Needed: the part that carries the motor of a scanner stage's steep axis on top of a two-legged upright. The lead screw's axis is X 0, Y 0. It leans 30° from the vertical; "above" and "down" are meant along it.

- The motor has a NEMA 17 face: 22 mm pilot, M3 threads on a 31 mm square. It stands above, with its screw pointing down.
- The upright's legs end level, from X −7 to +3. They cover Y −45 to −15 and Y 15 to 45, with M3 threads at X −2, Y ±25 and ±39.
- A proximity sensor, M5 × 0.5, looks down at X −13, Y −47 and is adjusted by its thread.
- The moving carriage has a horn at X −22 to −17, Y −6 to +6. At the top of its travel it must meet a firm stop, level with the legs' ends.
- Thrust is 60 N in use and 120 N in a stall.
- 120 machines a year, one in each.

Motor seat, sensor mount and end stop all lie at one level, so a single flat plate serves for the three. It is milled from 6061-T6, 42 × 98 × 6 mm with 3 mm corners, and anodised.

The pilot bore is 22.1 mm, which centres the motor in the plate. The plate itself has 0.2 mm of play each way on the upright's screws, so these are tightened with the carriage run up close to the plate, where the nut sets the lead screw's place. All eight screw holes are 3.4 mm plain holes; the sensor's hole is threaded right through.

The plate bridges the gap between the legs. A stall against the stop puts 120 N in the middle of the 50 mm between the inner screws: 120 × 50/4 = 1500 N·mm. If the 9.4 mm strip between pilot bore and edge takes it alone, it sees 1500/(9.4 × 6²/6) = 27 MPa.

Its edge at X −20.5 covers 3.5 mm of the horn's 5 mm, enough for a metal stop. At the other end the plate runs 6 mm past the sensor's centre, which keeps metal all round the thread.

The model, in FreeCAD:

```python
"""Short motor plate. The lead screw's axis is at x 21.5, y 228; the underside, which lies on the upright's legs, is at z 35."""

import FreeCAD as App
import Part
from FreeCAD import Vector

NUT_LIFT = 17
SHORT_SCREW_Y = 228
SHORT_Z = -2
MOTOR_PLATE_T = 6
SHORT_RAIL_L = 70
RAIL_END_GAP = 2
UPRIGHT_XS, UPRIGHT_YS, UPRIGHT_TOP = (14.5, 24.5), (183, 273), SHORT_Z + SHORT_RAIL_L / 2 + RAIL_END_GAP
UPRIGHT_SCREW_YS = (189, 203, 253, 267)
HOLDER_BACK = 4.5
HOME_FLAG = (181, 13)
NEMA_HOLES = 31
NEMA_PILOT = 22
SENSOR_D = 5
CLEARANCE = {2: 2.4, 2.5: 2.9, 3: 3.4, 4: 4.5, 5: 5.5, 6: 6.6, 8: 9}
PZ = Vector(0, 0, 1)
SIDES = (-1, 1)


def rounded(us, vs, limits, radius):
    """A plate with rounded corners between two limits on z."""
    low, high = limits
    box = Part.makeBox(us[1] - us[0], vs[1] - vs[0], high - low, Vector(us[0], vs[0], low))
    corners = [e for e in box.Edges if e.BoundBox.ZLength > (high - low) / 2]
    return box.makeFillet(radius, corners)


def drilled(points, way, d, depth):
    """Holes from points along way."""
    return [Part.makeCylinder(d / 2, depth, p, way) for p in points]


def cleared(points, way, size, depth):
    """Clearance holes for screws of that size."""
    return drilled(points, way, CLEARANCE[size], depth)


def bored(points, way, d, depth):
    """H7 bores from points along way, with a lead-in where they start; here the bore goes right through."""
    lead_ins = [Part.makeCone(d / 2 + 0.3, d / 2, 0.3, p, way) for p in points]
    return drilled(points, way, d, depth) + lead_ins


def sensor_hole(points, way, depth):
    """Threads at their major diameter."""
    return drilled(points, way, SENSOR_D, depth)


def nema_holes(u, v):
    return [(u + a * NEMA_HOLES / 2, v + b * NEMA_HOLES / 2) for a in SIDES for b in SIDES]


def middle(limits):
    return sum(limits) / 2


SHORT_SCREW_X = HOLDER_BACK + NUT_LIFT
SHORT_HOME = (8.5, HOME_FLAG[0])


def motor_seat(spot, way, depth):
    """Pilot and screws of a NEMA 17 motor on the far face; spot(u, v) gives a point of the near face."""
    pilot = bored([spot(0, 0)], way, NEMA_PILOT + 0.1, depth)
    return pilot + cleared([spot(u, v) for u, v in nema_holes(0, 0)], way, 3, depth)


plate = rounded((1, 43), (SHORT_HOME[1] - 6, UPRIGHT_YS[1]), (UPRIGHT_TOP, UPRIGHT_TOP + MOTOR_PLATE_T), 3)
holes = motor_seat(lambda u, v: Vector(SHORT_SCREW_X + u, SHORT_SCREW_Y + v, UPRIGHT_TOP), PZ, MOTOR_PLATE_T)
holes += cleared([Vector(middle(UPRIGHT_XS), y, UPRIGHT_TOP) for y in UPRIGHT_SCREW_YS], PZ, 3, MOTOR_PLATE_T)
holes += sensor_hole([Vector(*SHORT_HOME, UPRIGHT_TOP)], PZ, MOTOR_PLATE_T)

result = plate.cut(holes).removeSplitter()
Part.show(result)
```
